- Ties the two sides of a benchtop machine's base together and carries the deck and the table drive on it.
- Datum: middle of the plane through the sides' two ledges; x across, y front to rear, z up.
- Sides: inner faces 288 mm apart. Ledges 16 mm wide and 7 mm thick, with M5 threads at x ±136, y ±8.
- Deck: 6.35 mm plate, underside at z 19.05, lying flat on the member. The drive's bed is 4 mm thick on top of it, held by M5 × 20 screws at x ±48, y 0.
- Underneath: an M4 earth screw at x 70, and M4 cable clips at x 116 and −89, all at y 0.
- Must conduct protective earth between the sides.
- Load: 100 N, shared by the two bed screws.
- 600 a year.

The 19.05 mm between ledge and deck is a stock bar height, so I saw the member from 31.75 × 19.05 mm 6061 flat bar and machine only holes. At 287 mm long it drops between the sides with 1 mm to spare.

Four M5 screws go down into the ledges. Their heads sit in counterbores 5.55 mm deep; the heads are 5 mm high, so the deck lies flat over them. The bed's threads are blind from the top, and the earth and clip threads are blind from below.

With 50 N at each bed screw, the moment is 50 × (136 − 48) = 4,400 N mm. Taking a full 5 mm off the width for the hole, the section modulus is 26.75 × 19.05²/6 = 1,618 mm³, so the stress is under 3 MPa. Stiff seating sets the size, not strength.

The bar stays bare. Anodising insulates, and this piece has to carry the earth.

The part in build123d (millimetres):

```python
"""Cross member."""

from dataclasses import dataclass, replace
from build123d import *

PLATE = 6.35
CAP, PAN, BUTTON, SUNK = "ISO4762", "ISO7045", "ISO7380", "ISO10642"
DRAIN_D = 13.16
PITCH = {3: 0.5, 4: 0.7, 5: 0.8, 6: 1, DRAIN_D: 1.337}
CLEARANCE = {3: 3.4, 4: 4.5, 5: 5.5, 6: 6.6}
COUNTERBORE = {3: 6.2, 4: 7.6, 5: 9.5}
HEADS = {(CAP, 3): (5.5, 3, 2.5), (CAP, 4): (7, 4, 3), (CAP, 5): (8.5, 5, 4), (CAP, 6): (10, 6, 5),  # across, high, key
         (PAN, 3): (5.6, 2.4, 3), (PAN, 4): (8, 3.1, 4.4), (BUTTON, 3): (5.7, 1.65, 2), (BUTTON, 4): (7.6, 2.2, 2.5),
         (SUNK, 3): (6.72, 1.86, 2), (SUNK, 4): (8.96, 2.48, 2.5), (SUNK, 5): (11.2, 3.1, 3)}
BASE_HALF = 171.5
SIDE_W = 27.5
LEDGE_W = 16
DECK_TOP = 128
CROSS_W, CROSS_H, CROSS_Y, CROSS_SCREW_PITCH = 31.75, 19.05, (150, 330), 16
INNER_HALF = BASE_HALF - SIDE_W
CROSS_Z = DECK_TOP - PLATE - CROSS_H
FLOOR = 4
BED_SCREW_Y = 48
LUG_T = 0.75
WASHER_T = 0.5
FRAME_EARTH_X = 70
EARTH_GRIP = WASHER_T + LUG_T
CLIP_T = 1.2
CLIP_HOLE_X = 11
MAINS_CLIP_X = 105
SENSOR_CLIP_X = -100
UP = (0, 0, 1)
DOWN = (0, 0, -1)
RIGHT = (1, 0, 0)
REAR = (0, 1, 0)
FRONT = (0, -1, 0)
BOTH = (1, -1)


def spot(x, y, z, way=UP, along=None):
    """A place whose z points the given way."""
    return Plane((x, y, z), x_dir=along, z_dir=way).location


def corners(dx, dy, z, way=UP):
    return [spot(i * dx / 2, j * dy / 2, z, way) for i in BOTH for j in BOTH]


CROSS_AT = [Pos(0, y, CROSS_Z) for y in CROSS_Y]
FRAME_EARTH_AT = [at * spot(FRAME_EARTH_X, 0, 0, DOWN, way) for at, way in zip(CROSS_AT, (FRONT, REAR))]
CLIP_AT = [at * spot(x, 0, 0, DOWN, RIGHT) for x in (MAINS_CLIP_X, SENSOR_CLIP_X) for at in CROSS_AT]


@dataclass(frozen=True)
class Screws:
    """Like screws. A place lies under a head (on top of a countersunk one) and points out of it; grip is what the screw passes before its thread."""
    kind: str
    d: int
    length: float
    grip: float
    places: list

    def at(self, *frames):
        return replace(self, places=[frame * place for frame in frames for place in self.places])

    def within(self, frame):
        """The same screws in the frame of a piece."""
        return self.at(frame.inverse())

    def half(self, k):
        """The first or the second half of them."""
        count = len(self.places) // 2
        return replace(self, places=self.places[k * count:(k + 1) * count])


CROSS_SCREWS = Screws(CAP, 5, 20, 13.5, corners(2 * INNER_HALF - LEDGE_W, CROSS_SCREW_PITCH, 13.5)).at(*CROSS_AT)
BED_SCREWS = Screws(CAP, 5, 20, FLOOR + PLATE, [spot(s * BED_SCREW_Y, y, DECK_TOP + FLOOR) for y in CROSS_Y for s in BOTH])
FRAME_EARTH_SCREWS = Screws(CAP, 4, 8, EARTH_GRIP, [Pos(0, 0, EARTH_GRIP)]).at(*FRAME_EARTH_AT)
CLIP_SCREWS = Screws(PAN, 4, 8, 2 * CLIP_T, [Pos(CLIP_HOLE_X, 0, 2 * CLIP_T)]).at(*CLIP_AT)


def block(x, y, z, mode=Mode.ADD):
    """A box between two values on each axis; one number is a width about the middle."""
    spans = [v if isinstance(v, tuple) else (-v / 2, v / 2) for v in (x, y, z)]
    with Locations(tuple((a + b) / 2 for a, b in spans)):
        Box(*(abs(b - a) for a, b in spans), mode=mode)


def rod(d, z0, z1, mode=Mode.ADD):
    with Locations((0, 0, (z0 + z1) / 2)):
        Cylinder(d / 2, abs(z1 - z0), mode=mode)


def bore(places, d, z0, z1):
    with Locations(*places):
        rod(d, z0, z1, Mode.SUBTRACT)


def funnel(places, wide, narrow, z, deep):
    """A countersink, a lead-in or a drill's point, from z down."""
    with Locations(*places), Locations((0, 0, z - deep / 2)):
        Cone(narrow / 2, wide / 2, deep, mode=Mode.SUBTRACT)


def blind(places, d, z0, z1):
    bore(places, d, z0, z1)
    funnel(places, d, 0, z1, 0.3 * d)


def clear(screws, sink=0):
    """Clearance holes, countersunk for such heads, or counterbored up through sink."""
    bore(screws.places, CLEARANCE[screws.d], 0, -screws.grip)
    if screws.kind == SUNK:
        head = HEADS[SUNK, screws.d][0]
        funnel(screws.places, head, CLEARANCE[screws.d], 0, (head - CLEARANCE[screws.d]) / 2)
    if sink:
        bore(screws.places, COUNTERBORE[screws.d], 0, sink)


def tap(screws, through=0):
    """Threads through a wall of that thickness; or blind, 2 pitches past the tip and drilled 3 more."""
    pitch = PITCH[screws.d]
    end = -screws.grip - through if through else -screws.length - 2 * pitch
    bore(screws.places, screws.d, -screws.grip, end)
    if not through:
        blind(screws.places, screws.d - pitch, end, end - 3 * pitch)


with BuildPart() as member:
    block(2 * INNER_HALF - 1, CROSS_W, (0, CROSS_H))
    clear(CROSS_SCREWS.within(CROSS_AT[0]), sink=CROSS_H)
    for screws in (BED_SCREWS, FRAME_EARTH_SCREWS, CLIP_SCREWS):
        tap(screws.within(CROSS_AT[1]))

result = member.part
```
